At the back of our survey aeroplane an upright post carries the tailplane on top of the fin. Design the fitting that ties this post to the tail boom.

Datum: where the two axes cross at right angles.
- The boom is a 20 mm carbon tube. It ends 12 mm behind the datum, and has a 5.2 mm hole through it from top to bottom for the post.
- The post is a 5 mm tube, 3 mm inside. It comes down through the boom, and its foot must be held below it.
- The fin's foam closes round the fitting and leaves 12 mm on each side of the boom's axis. Below the axis the foam ends at about 18 mm, and the fitting may stand out of it, down to 25 mm.

The tailplane presses down the post with up to 10 N. In a dive with full rudder, the fin adds about 6 N sideways, 110 mm above the boom. Yearly need: 5,000.

The post must be held upright and must not slide down through the boom. A tee does this: a sleeve on the boom, crossed by a tube for the post.

The post's tube runs from 22 mm below the axis to 18 mm above, with a hole 38 mm long. The side load acts 92 mm above its top, so the lower end pushes back with 6 × 92 / 38 = 15 N and the upper end with 21 N. The tube's foot is closed, and takes the 10 N at 0.8 MPa under the post's end.

It is injection moulded in ASA with walls of about 1.7 mm. The sleeve is 23.6 mm across, inside the 24 mm allowed, and 24 mm long, so it finishes flush with the boom's end.

The sleeve's bore is narrowest in the middle, 20.2 mm, and opens both ways for a core from each end. The post's hole is tightest at the foot, 5.2 mm, and widens upward, which also guides the post in. At the top it is 5.9 mm, nearly 0.5 mm clear of the post all round. The tee is therefore glued to boom and post with gap-filling epoxy, which must fill the hole right up to the top: only through it does the upper end take its 21 N.

CAD program (OpenSCAD, mm):

```openscad
// Post tee. Slides on the boom's end; the fin post passes through both and stands in the stub below.

$fn = 128;
eps = 0.01;

BOOM_D = 20;
POST_D = 5;
FITTING_WALL = 1.7;
TEE_LONG = 24;
TEE_UP = 18;
TEE_DOWN = 22;
FOOT_FILLET = 1.5;
SLEEVE_DRAFT = 0.6;
POST_DRAFT = 0.55;

SLEEVE_BORE = BOOM_D / 2 + 0.1;
SLEEVE_R = SLEEVE_BORE + FITTING_WALL;
POST_R = POST_D / 2 + 0.2 + FITTING_WALL;
POST_FOOT = FITTING_WALL - TEE_DOWN;

// Narrowest where the post stands.
module post_hole() {
    depth = TEE_UP - POST_FOOT + eps;
    r = (POST_D + 0.2) / 2;
    translate([0, 0, POST_FOOT])
        cylinder(h = depth, r1 = r, r2 = r + depth * tan(POST_DRAFT));
}

// Narrowest in the middle, opening towards both ends.
module sleeve_bore() {
    reach = TEE_LONG / 2 + eps;
    mouth = SLEEVE_BORE + reach * tan(SLEEVE_DRAFT);
    rotate([90, 0, 0])
        rotate_extrude()
            polygon([
                [0, -reach], [mouth, -reach],
                [SLEEVE_BORE, 0],
                [mouth, reach], [0, reach]
            ]);
}

// Upright stub with a rounded foot.
module post_stub() {
    translate([0, 0, -TEE_DOWN])
        rotate_extrude()
            hull() {
                square([POST_R - FOOT_FILLET, FOOT_FILLET]);
                translate([POST_R - FOOT_FILLET, FOOT_FILLET])
                    circle(FOOT_FILLET);
                translate([0, FOOT_FILLET])
                    square([POST_R, TEE_UP + TEE_DOWN - FOOT_FILLET]);
            }
}

difference() {
    union() {
        rotate([90, 0, 0])
            cylinder(h = TEE_LONG, r = SLEEVE_R, center = true);
        post_stub();
    }
    sleeve_bore();
    post_hole();
}
```
